A ball-screw motor stands on top of a machine's column and drives the lift below it. It needs a shelf, which also closes off the electrics behind the column from the moving head. Zero is the screw's axis at the shelf's underside; y points to the rear.

- Supports: rib tops, 9.5 mm wide, about x = ±91.5 mm from y = -21.5 to 87.5, and a wall top 12 mm wide at y = 33.
- Motor: 56.4 mm square, pilot 38.1 mm, M5 holes at ±23.57 mm. It pulls upward with 1,900 N.
- At the top of its travel the nut's 35 mm flange and its screw heads rise 7.2 mm above the underside. The lift stops against the underside.
- Sensor: M8 x 1, at x = -46.
- Housing: 193 mm wide inside, rear cover at y = 87.5. The front panel's back is at y = -21.5 and needs holding; it has a 77 mm wide central opening.
- Two cable bundles pass at the rear. The moving head's cables are held on the shelf by a clip, with an M4 screw at x = 62 mm, y = 22 mm.
- Yearly quantity: 300.

The shelf is a 10 mm plate of aluminium 6061, milled and black anodised. It fills the housing with 0.3 mm to spare at the sides and back, which shuts off the electrics. Two notches at the rear edge, 24 x 10 mm, let the cables by.

The motor reaches 28.2 mm in front of the screw, further than the front panel allows. So a tongue 62 mm wide runs forward through the panel's opening and supports the whole flange.

The motor's bore is 38.2 mm right through. It centres the pilot, and the nut's 35 mm flange can rise into it.

Six M5 screws hold the shelf to ribs and wall. If the ribs alone held it, each side would carry 950 N over 68 mm from motor screw to rib. Beside the bore 80 mm of width remains: 950 x 68 / (80 x 10² / 6) = 48 MPa. The motor screws hold in 9 mm of thread, and two M3 threads in the front edge hold the panel.

CAD program (FreeCAD, mm):

```python
"""Shelf."""

import FreeCAD as App
import Part
from FreeCAD import Vector


def grid(us, vs):
    return [(u, v) for u in us for v in vs]


def pair(a, middle=0):
    return middle - a, middle + a


def shifted(points, du, dv):
    return [(u + du, v + dv) for u, v in points]


PITCH = {3: 0.5, 4: 0.7, 5: 0.8, 6: 1}
CLEAR = {3: 3.4, 4: 4.5, 5: 5.5, 6: 6.6}
SHEET = 1.5
DRIVE_PILOT = 38.1
DRIVE_HOLES = grid(pair(23.57), pair(23.57))
GUIDE_H = 16
SENSOR_D = 8
BODY_W = 196
SEAM = 0.3
COLUMN_Y = 75
REAR_Y = 187
INNER_W = BODY_W - 2 * SHEET
FRAME_Y = (COLUMN_Y + REAR_Y) / 2
FRAME_TOP, RIB_T, UPRIGHT_T, SHELF_T = 376, 10, 12, 10
RIB_X = (INNER_W - RIB_T) / 2
UPRIGHT_FRONT = FRAME_Y - UPRIGHT_T / 2
RIB_FEET, UPRIGHT_FEET = grid(pair(RIB_X), pair(35, FRAME_Y)), grid(pair(35), [FRAME_Y])
SHELF_SCREWS = RIB_FEET + UPRIGHT_FEET
SHELF_EDGE_SCREWS = grid(pair(55), [FRAME_TOP + SHELF_T / 2])
TONGUE_W, TONGUE_R = 62, 6.5
NOTCH_X, NOTCH_W, NOTCH_DEPTH = 50, 24, 10  # the shelf shuts the electrics off from the head; cables pass at its back edge
BRIDGE_T = 22
BRIDGE_Y = UPRIGHT_FRONT - GUIDE_H - BRIDGE_T / 2
LIFT_SENSOR_X = -46
SHELF_CLIP = (62, 120)


def on(way, level, points):
    """Places on a face that looks along way, at that level; points hold the two other coordinates."""
    k = "XYZ".index(way[1])
    normal = Vector(*[float(way[0] + "1") * (n == k) for n in range(3)])
    return [(Vector(*p[:k], level, *p[k:]), normal) for p in points]


def drill(part, places, d, depth):
    return part.cut([Part.makeCylinder(d / 2, depth, point, normal * -1) for point, normal in places])


def tap(part, places, m, depth):
    part = drill(part, places, m, depth)
    return drill(part, places, m - PITCH[m], depth + 3 * PITCH[m])


def motor_seat(part, thickness):
    """A screw motor stands on the plate; its nut rises into the bore."""
    part = drill(part, on("+Z", thickness, [(0, 0)]), DRIVE_PILOT + 0.1, thickness)
    return drill(part, on("+Z", thickness, DRIVE_HOLES), 5, thickness)


front, back = COLUMN_Y + SHEET - BRIDGE_Y, REAR_Y - SHEET - SEAM - BRIDGE_Y
width = INNER_W - 2 * SEAM

plate = Part.makeBox(width, back - front, SHELF_T, Vector(-width / 2, front, 0))
tongue = Part.makeBox(TONGUE_W, TONGUE_W, SHELF_T, Vector(-TONGUE_W / 2, -TONGUE_W / 2, 0))
shelf = plate.fuse(tongue).removeSplitter()

# inner corners between the tongue and the front edge
corners = [
    e for e in shelf.Edges
    if e.BoundBox.ZLength > SHELF_T / 2
    and abs(abs(e.CenterOfMass.x) - TONGUE_W / 2) < 0.01
    and abs(e.CenterOfMass.y - front) < 0.01
]
shelf = shelf.makeFillet(TONGUE_R, corners)

for x, y in grid(pair(NOTCH_X), [back]):
    notch = Part.makeBox(NOTCH_W, 2 * NOTCH_DEPTH, SHELF_T, Vector(x - NOTCH_W / 2, y - NOTCH_DEPTH, 0))
    notch = notch.makeFillet(TONGUE_R, [e for e in notch.Edges if e.BoundBox.ZLength > SHELF_T / 2])
    shelf = shelf.cut(notch)

shelf = motor_seat(shelf, SHELF_T)
shelf = drill(shelf, on("+Z", SHELF_T, shifted(SHELF_SCREWS, 0, -BRIDGE_Y)), CLEAR[5], SHELF_T)
shelf = drill(shelf, on("+Z", SHELF_T, [(LIFT_SENSOR_X, 0)]), SENSOR_D, SHELF_T)
shelf = drill(shelf, on("+Z", SHELF_T, shifted([SHELF_CLIP], 0, -BRIDGE_Y)), 4, SHELF_T)
shelf = tap(shelf, on("-Y", front, shifted(SHELF_EDGE_SCREWS, 0, -FRAME_TOP)), 3, 7.5)

result = shelf
Part.show(result)
```
